The shoulder of a robot arm has a round opening, 146 across, through which a ring of bolts is tightened. It has to be closed against plaster dust and opened again with a hex key when the bolts are checked. Round the opening lies a machined step, 174 in diameter and 6 deep, with six M4 threads evenly spaced on a 160 circle, the first on the arm's centre line. Nothing may stand out past the arm's face, since a cable conduit moves close by. The closure carries no load. Twenty a year.

With no load to carry, the only real question is depth. The step is 6 deep, and an M4 button head is 2.2 high. A 2 mm sheet puts the top of the head at 4.2, so it stays 1.8 below the arm's face and can't catch the conduit. A 4 mm plate would push the heads out.

The disc is 173 across, 1 less than the step, so it drops in after painting. It bears on a land 14 wide all round. The six holes are 4.5, on the 160 circle in the middle of that land.

Outline and holes are laser-cut from 6061 in one go, with no machining, and the disc is painted to match the arm.

The model, in CadQuery:

```python
"""Shoulder lid."""

import cadquery as cq

CLEAR = {3: 3.4, 4: 4.5, 5: 5.5, 6: 6.6, 8: 9, 10: 11, 12: 13.5, 16: 17.5}
SHOULDER_CUP, SHOULDER_LID = 146, 174

result = (
    cq.Workplane("XY")
    .circle((SHOULDER_LID - 1) / 2)
    .polarArray((SHOULDER_CUP + SHOULDER_LID) / 4, 0, 360, 6)
    .circle(CLEAR[4] / 2)
    .extrude(2)
)
```
